A thin marker mast stands at the front left of a delivery robot and gets knocked by people and doors. Its base must be held by the frame, not by the plastic side panel.

Datum: robot's middle; x to the rear, y to the right, z up from the hip axes.

- Front wall: face at x = −190, with an M5 nut at y = −225, z = 290. Behind it a rail's end offers an M5 thread at y = −225, z = 345.
- Mast base: flat back at y = −245, with M5 screws at x = −207, z = 298 and 318.
- The mast pivots at x = −207, z = 341. Its nut and 20 mm washers stick inward there and turn with it.
- Knock: 30 N at the tip, 460 mm from the pivot.
- Nothing below z = 275.
- Needed: 20 a year.

Two flat faces at a right angle are wanted, and that is what stock angle provides. I saw 73 mm off a 30 × 30 × 5 mm profile in 6061 and drill it; there is nothing to bend or weld.

One leg lies on the front wall. Its two 5.5 mm holes are 55 mm apart, the upper one going through to the rail. A knock along the robot gives 30 × 0.46 = 13.8 Nm, which is 250 N on each screw, easy for M5.

The other leg lies against the mast's base. Two clinch nuts in 6.4 mm holes take the base's screws, so the mast can be fitted from outside with one key. A 21 mm hole lets the mast's nut and washers turn freely. It leaves only 1.5 mm of metal above and 2.5 mm at the free edge, but the load enters lower down, at the nuts.

CAD program (CadQuery, mm):

```python
"""Mast bracket. A length of angle that takes the mast's load into the front bulkhead and the left rail's end."""

import cadquery as cq

MAST_X = -207
MAST_Z = 341
WALL_X = 190
RAIL_Y = 225
RAIL_Z = 345
CLEAR = {2.5: 2.9, 3: 3.4, 4: 4.5, 5: 5.5, 6: 6.6, 8: 8.5}
CLINCH = {3: (4.2, 6.3, 1.5), 4: (5.4, 7.9, 2), 5: (6.4, 8.7, 2)}  # shank, body, height

BASE_BACK = 245
BASE_SCREWS = [(MAST_X, z) for z in (298, 318)]
MAST_NUT = (-RAIL_Y, 290)
ANGLE, ANGLE_T, ANGLE_Z = 30, 5, (280, 353)  # the mast bracket
ANGLE_SCREWS = [MAST_NUT, (-RAIL_Y, RAIL_Z)]
ANGLE_NUTS = BASE_SCREWS
ANGLE_WINDOW = 21  # passes the mast's nut and washers

bracket = (
    cq.Workplane("XY", origin=(-WALL_X, -BASE_BACK, ANGLE_Z[0]))
    .polyline(
        [
            (0, 0),
            (0, ANGLE),
            (-ANGLE_T, ANGLE),
            (-ANGLE_T, ANGLE_T),
            (-ANGLE, ANGLE_T),
            (-ANGLE, 0),
        ]
    )
    .close()
    .extrude(ANGLE_Z[1] - ANGLE_Z[0])
)

screws = (
    cq.Workplane("YZ", origin=(-WALL_X - ANGLE_T, 0, 0))
    .pushPoints(ANGLE_SCREWS)
    .circle(CLEAR[5] / 2)
    .extrude(ANGLE_T)
)
back = cq.Workplane("XZ", origin=(0, ANGLE_T - BASE_BACK, 0))
nuts = back.pushPoints(ANGLE_NUTS).circle(CLINCH[5][0] / 2).extrude(ANGLE_T)
window = (
    cq.Workplane("XZ", origin=(0, ANGLE_T - BASE_BACK, 0))
    .center(MAST_X, MAST_Z)
    .circle(ANGLE_WINDOW / 2)
    .extrude(ANGLE_T)
)

result = bracket.cut(screws).cut(nuts).cut(window)
```
